Spilled coffee and dust must stay out of the electronics at the rear of a robot joint. The housing there is a tube of 122 mm outside and 113 mm inside, cut off at 15° to square, and a cast cap with a rim from 115 to 122 mm closes it. Three screws pull the cap against fixed posts, which leaves a 1.4 mm gap between the two painted rims all round. Fill that gap with something that stays in place while the cap is off for service. Yearly need: 300.

The posts set the gap, so the seal has to be soft enough to take up casting tolerance without lifting the cap. Closed-cell EPDM foam 2 mm thick is squeezed to 1.4 mm, by 30 %. Open-cell foam is soft enough too, but squeezed this little it would soak up the coffee and let it through. A solid rubber ring would resist the squeeze and load the three screws.

A tube cut at 15° has an elliptical rim, so the gasket is an ellipse too: 125.3 × 121 mm outside and 119.1 × 115 mm inside. It keeps 0.5 mm back from the outer edge, out of sight, and is about 3 mm wide, so it lies fully on both rims.

It is cut from self-adhesive sheet. The adhesive side goes on the housing, and the cap lifts off clean.

CAD program (FreeCAD, mm):

```python
"""Large gasket."""

import math
import FreeCAD as App
import Part
from FreeCAD import Vector

REAR_SLANT = 15  # of the seam between housing and cap
GASKET_T = 2
GASKET_W = 3

d = 122


def ellipse_disc(radius):
    ellipse = Part.Ellipse(Vector(0, 0, 0), radius / math.cos(math.radians(REAR_SLANT)), radius)
    return Part.Face(Part.Wire(ellipse.toShape())).extrude(Vector(0, 0, GASKET_T))


ring = ellipse_disc(d / 2 - 0.5).cut(ellipse_disc(d / 2 - 0.5 - GASKET_W))

result = ring
Part.show(result)
```
